The end of a camping tool's handle has to knock in tent pegs, turn 6.35 mm hex bits and hang the tool on 6 mm cord. Datum is the handle's far pivot, x toward this end, y to the handle's open side. The piece enters a channel 11.3 mm wide with 1 mm walls ending at x 82.4. It is held by M3 screws at (73.9, 3.35) from both sides and at (66, 1.5) from the back. Blows reach 1,000 N along the handle. A sprung loop of 1.6 mm wire, 9 mm wide between centres, closes the cord opening. Its ends enter from opposite sides at (79, -1.15) and (76, -1.15), and its free end rests near (96, -1.9) and swings inward 31 degrees. A whistle seats under the piece at y -1.6. Bits are pushed hard, often in rain. 50,000 a year.

Hook, socket and striking face in one solid suit an investment casting in 420 stainless, hardened. Machining this outline from bar would cost far more at 50,000 a year.

The shank is 11.2 mm thick, and the head beyond it 12.4 mm. The step between them forms shoulders 0.05 mm from the wall ends, so blows go into the walls before the screws feel them. The face, at x 103.8, is ribbed.

The hex is 6.45 mm across flats and 7 mm deep. It is blind, so a pushed bit can't slide through, with 0.5 mm of room below for the broach's chips.

The wire's ends sit in a boss thinned to 4.4 mm, which fits between the legs. Its holes are 1.7 mm wide and 3 mm apart, so swinging the loop twists it and it springs back. The hook's nose is thinned to 3.6 mm where the loop closes round it. A 6 mm cord must squash to enter.

The model, in FreeCAD:

```python
"""Hammer."""

import FreeCAD as App
import Part
from FreeCAD import Vector
from math import cos, radians, sin, tan

WEB_END = -1.5
SHEET = 1
BEND_R = 1.5
TOOL_T, SHIM_T, TIP_ROOM = 2, 0.2, 2.5
FLOAT = 0.1  # the shank is so much narrower than its channel; the screws draw the walls in
INSIDE = 4 * (TOOL_T + SHIM_T) + TIP_ROOM
Z_IN = INSIDE / 2
WEB = -7.5
WALL_Y = WEB + SHEET + BEND_R
HAMMER_SCREWS, HAMMER_THREAD = [(73.9, 3.35), (66, 1.5)], 3  # M3; the second, at the back only
LEFT_WEB = 60
FLARE = [(-3, WALL_Y), (WEB_END, -6.3, 3.3)]  # the wall's lower edge near the pivot, far from this piece
WALL_TOP = [(-6.3, 7.3, 3.3), (-6.2, -2.2, 4), FLARE[0]]
LEFT_WALL = [*WALL_TOP, (LEFT_WEB, WALL_Y), (61.6, WALL_Y, 0.5), (61.6, -6.7, 0.5), (82.4, 4.5, 1.8), (82.4, 7.5, 1.8)]
HAMMER_T, BOSS_T, NOSE_T, POCKET_DEPTH, HAMMER_FACE = 12.4, 4.4, 3.6, 1, 103.8  # three thicknesses, the pockets' depth and the striking face's x
HAMMER_CROWN = [(HAMMER_FACE, 19.2, 2.5), (90.1, 23.7, 3)]
HAMMER = [(63, -1.6, 1), (71, -1.6, 1), (73.3, -2.7, 1), (80.5, -2.7, 0.8), (80.5, 2.6, 1), (96, 9.3, 1), (100.2, 7, 1), (100.2, -3.1, 1.2),
          (97.3, -3.1, 1), (96.6, -2.7, 0.5), (95.6, -2.7, 0.5), (93.8, -3.8, 0.3), (98.5, -5, 3), (HAMMER_FACE, -5, 2.2), *HAMMER_CROWN,
          (87.9, 8, 7), (69, 7.2, 3), (63, 4.2, 1.5)]
HAMMER_POCKETS = [[(89, 5), (99, 5), (99, -3.2), (102, -3.2, 0.6), (102, 18.3, 2), (91.4, 22.2, 2.3)],
                  [(83.2, 4.8, 0.4), (88.1, 6.8, 0.4), (88.4, 10.2, 0.3), (86, 7.7, 3), (83.2, 6.8, 0.4)]]
HAMMER_KEY, KEY_T = [(88.2, 13), (90, 13), (91, 21.8), (88.2, 21.8, 1.2)], 4
GATE_BOSS = [(71, -3), (81, -3), (81, 2.6), (80.5, 3.4), (71, -1.7)]  # thinned, to lie between the gate's legs
HOOK_NOSE = [(93, NOSE_T / 2), (97, NOSE_T / 2), (99, HAMMER_T / 2), (93, HAMMER_T / 2)]  # x and z
FACE_RIBS = (7.7, 2.25, 9, 0.9)  # middle, pitch, count, radius of the flutes between them
SOCKET_AT, SOCKET_AF = (96.2, 15.3), 6.45  # for 6.35 mm hex bits, ISO 1173
SOCKET_DEPTH, SOCKET_PILOT, CHIP_ROOM = 7, 6.5, 0.5  # blind, so that its floor takes the thrust on the bit
HEX_END = POCKET_DEPTH + SOCKET_DEPTH - HAMMER_T / 2
GATE_HOLE = (1.7, 3.2)
GATE_HOLES = [(79, -1.15), (76, -1.15)]


def outline(corners, z=0):
    """The closed outline through a list of corners, at height z."""
    points = [Vector(c[0], c[1], z) for c in corners]
    bends = []
    for k, (corner, point) in enumerate(zip(corners, points)):
        radius = (*corner, 0)[2]
        if not radius:
            bends.append((point, None, point))
            continue
        before = (points[k - 1] - point).normalize()
        after = (points[(k + 1) % len(points)] - point).normalize()
        half = before.getAngle(after) / 2
        reach = radius / tan(half)
        crown = point + (before + after).normalize() * (radius / sin(half) - radius)
        bends.append((point + before * reach, crown, point + after * reach))
    edges = []
    for k, (start, crown, end) in enumerate(bends):
        if crown is not None:
            edges.append(Part.Arc(start, crown, end).toShape())
        edges.append(Part.LineSegment(end, bends[(k + 1) % len(bends)][0]).toShape())
    return Part.Face(Part.Wire(edges))


def hammer_casting():
    middle, pitch, count, radius = FACE_RIBS
    up = Vector(0, 0, HAMMER_T)
    body = outline(HAMMER, -HAMMER_T / 2).extrude(up)
    rims = [e for e in body.Edges if abs(e.CenterOfMass.z) > HAMMER_T / 2 - 1e-6]
    body = body.makeChamfer(0.25, rims)
    for k in range(count):
        y = middle + (k - (count - 1) / 2) * pitch
        body = body.cut(Part.makeCylinder(radius, 2 * HAMMER_T, Vector(HAMMER_FACE + radius / 2, y, -HAMMER_T)))
    body = body.fuse(outline(HAMMER_KEY, -KEY_T / 2).extrude(Vector(0, 0, KEY_T)))

    # these are cut from both sides
    recesses = [
        outline(LEFT_WALL, Z_IN - FLOAT / 2).makeOffset2D(0.05).extrude(up),
        outline(GATE_BOSS, BOSS_T / 2).extrude(up),
    ]
    for pocket in HAMMER_POCKETS:
        recesses.append(outline(pocket, HAMMER_T / 2 - POCKET_DEPTH).extrude(up))
    nose = [Vector(x, 0, z) for x, z in HOOK_NOSE]
    recesses.append(Part.Face(Part.makePolygon(nose + nose[:1])).extrude(Vector(0, -6, 0)))
    for recess in recesses:
        body = body.cut(recess).cut(recess.mirror(Vector(0, 0, 0), Vector(0, 0, 1)))
    return body.removeSplitter()


radius, floor = SOCKET_PILOT / 2, HEX_END + CHIP_ROOM
pilot = Part.makeCylinder(radius, floor + HAMMER_T, Vector(*SOCKET_AT, -HAMMER_T)).fuse(
    Part.makeCone(radius, 0, 0.3 * SOCKET_PILOT, Vector(*SOCKET_AT, floor))
)
hex_radius = SOCKET_AF / 2 / cos(radians(30))
hexagon = [
    (SOCKET_AT[0] + hex_radius * cos(radians(a)), SOCKET_AT[1] + hex_radius * sin(radians(a)))
    for a in range(30, 390, 60)
]
socket = outline(hexagon, HEX_END).extrude(Vector(0, 0, -HAMMER_T))

result = hammer_casting().cut(pilot).cut(socket)
for at in HAMMER_SCREWS:
    result = result.cut(Part.makeCylinder(HAMMER_THREAD / 2, 2 * HAMMER_T, Vector(*at, -HAMMER_T)))
for at, side in zip(GATE_HOLES, (-1, 1)):
    gate_hole = Part.makeCylinder(
        GATE_HOLE[0] / 2, GATE_HOLE[1], Vector(*at, side * BOSS_T / 2), Vector(0, 0, -side)
    )
    result = result.cut(gate_hole)
result = result.removeSplitter()
Part.show(result)
```
